Telescopic legs of a drain robot slide on strips fixed to the flat side of each moving tube, whose wall is 4 mm of aluminium; 640 are needed a year. Each strip runs in a T slot of the next tube: from the moving tube's face, the slot's lips stand between 0.6 and 2.3 mm with an opening of 10.4 mm, or 11.4 in the second slot of a pair, and behind them the slot is at least 16.2 mm wide and ends at 5 mm. At full stroke only 56 mm stay engaged and must hold a couple of 20 N m sideways, at about 2 mm/s, in water with grit, and the moving tube has 230 mm of length for the strip.

The strip must guide both ways, so it is a T: a neck 10 mm wide between the lips, and a head 15 mm wide and 2.3 thick behind them. That leaves 0.2 mm a side at the neck of the first slot and 0.2 mm under the roof, enough for extruded slots. The head's edges stay clear, so only the neck locates.

Acetal slides on anodised aluminium without grease and hardly swells in water. The couple puts about 540 N on each half of the 56 mm. On 28 x 1.7 mm of lip that is 11 MPa on average.

It is milled from strip and faced last to 4.8 mm, the size that sets the play.

Five M3 countersunk screws hold it, sunk 0.5 mm below the face so that wear doesn't bring them to the slot. Three of them stand in the last 60 mm at the end that stays engaged at full stroke.

CAD program (OpenSCAD, mm):

```openscad
// Long guide strip.

$fn = 96;

STRIP_W = 10;
STRIP_HEAD = [15, 2.3];
STRIP_GAP = 5;
STRIP_PLAY = 0.2;
STRIP_H = STRIP_GAP - STRIP_PLAY;
LONG_STRIP = 230;
STRIP_SCREW_SEAT = 4.3;
LONG_STRIP_HOLES = [10, 90, 170, 200, 222];
CLEARANCE = 3.4;  // M3
eps = 0.01;

// A strip from y = -length to 0 with rounded corners.
module bar(width, length, height, r) {
    linear_extrude(height)
        offset(r) offset(delta = -r)
            translate([-width / 2, -length]) square([width, length]);
}

// Goes in along -z; lead is the chamfer at the mouth.
module hole(d, depth, lead) {
    r = d / 2;
    rotate_extrude()
        polygon([
            [0, eps], [r + lead + eps, eps], [r, -lead],
            [r, -depth - eps], [0, -depth - eps]
        ]);
}

// For ISO 10642 screws whose heads lie so far below the face.
module countersunk(m, depth, below = 0) {
    hole(CLEARANCE, depth, lead = (2.24 * m - CLEARANCE) / 2 + below);
}

length = LONG_STRIP;
height = STRIP_H;
spots = LONG_STRIP_HOLES;

difference() {
    union() {
        bar(STRIP_W, length, height, 2);
        translate([0, 0, height - STRIP_HEAD[1]])
            bar(STRIP_HEAD[0], length, STRIP_HEAD[1], 2);
    }
    for (y = spots)
        translate([0, -y, height])
            countersunk(3, height, below = height - STRIP_SCREW_SEAT);
}
```
